One screw secures a server's battery pack to its bracket and must stay in the pack when undone. Its head rests 16 mm above the top face of a brass M3 insert, 5.7 mm long, and it passes a 4.6 mm hole in a plastic deck whose underside is 3.2 mm below the head; a DIN 6799 clip of size 3.2, 0.6 mm thick, will stop against that underside. It is tightened to 0.5 N m with a No. 2 cross-head driver, the deck must not carry the preload, the head has to fit a 5.8 mm cup, and 20,000 are needed a year.

To keep preload out of the deck, the screw has a 4 mm shoulder, 16 mm long, that seats on the insert. At 0.5 N m the preload is about 0.5 / (0.2 x 0.003) = 830 N. The shoulder's 5.5 mm² ring takes it at 150 MPa, and the 2.4 mm thread relief sees 184 MPa.

The M3 thread is 4.5 mm long, 3.7 mm of it below the relief. The clip groove lies so that the screw can rise 5 mm, which lifts the thread 0.5 mm clear of the insert.

The head is 5.6 mm across and 1.9 mm high, with a cross recess 1.8 mm deep. The piece is cold headed from C10C steel, its thread, relief and groove are rolled, and it is nickel plated.

CAD program (CadQuery, mm):

```python
"""Captive screw."""

import cadquery as cq

BOSS_Z = 6
DECK_Z = 21
COLLAR_FLOOR = 1
HEAD_D, HEAD_H, CROSS, CROSS_DEPTH, CROSS_CORE = 5.6, 1.9, (3.7, 0.9), 1.8, (2.3, 1.6)  # ISO 4757 H2; the wings' ends stand upright
SHANK_D = 4
THREAD_D = 3
THREAD_L = 4.5
RELIEF = (2.4, 0.8)
GROOVE_D = 3.2
CLIP_T = 0.6
SEAT_T = 2.2
LIFT = 5
HEAD_Z, SEAT_Z = DECK_Z + COLLAR_FLOOR, DECK_Z - SEAT_T
SHANK_L, CLIP_Z = HEAD_Z - BOSS_Z, SEAT_Z - LIFT - CLIP_T


def screw_head():
    """The head's profile from the shank round to the axis, with the cone at the middle of its recess."""
    floor = HEAD_H - CROSS_DEPTH
    return [(SHANK_D / 2, -0.2), (SHANK_D / 2 + 0.2, 0), (HEAD_D / 2, 0), (HEAD_D / 2, HEAD_H - 0.7), (HEAD_D / 2 - 0.25, HEAD_H - 0.3), (HEAD_D / 2 - 0.8, HEAD_H),
            (CROSS_CORE[0] / 2, HEAD_H), (CROSS_CORE[1] / 2, floor), (0, floor)]


tip, groove = -SHANK_L - THREAD_L, CLIP_Z - HEAD_Z
profile = [
    (0, tip), (1.2, tip), (THREAD_D / 2, tip + 0.3),
    # thread relief and clip groove
    (THREAD_D / 2, -SHANK_L - RELIEF[1]), (RELIEF[0] / 2, -SHANK_L - RELIEF[1]), (RELIEF[0] / 2, -SHANK_L), (SHANK_D / 2, -SHANK_L),
    (SHANK_D / 2, groove - 0.05), (GROOVE_D / 2, groove - 0.05), (GROOVE_D / 2, groove + CLIP_T), (SHANK_D / 2, groove + CLIP_T),
    *screw_head(),
]
screw = cq.Workplane("XZ").polyline(profile).close().revolve(360, (0, 0, 0), (0, 1, 0))
for size in (CROSS, CROSS[::-1]):
    screw = screw.cut(cq.Workplane("XY", origin=(0, 0, HEAD_H)).rect(*size).extrude(-CROSS_DEPTH))

result = screw
```
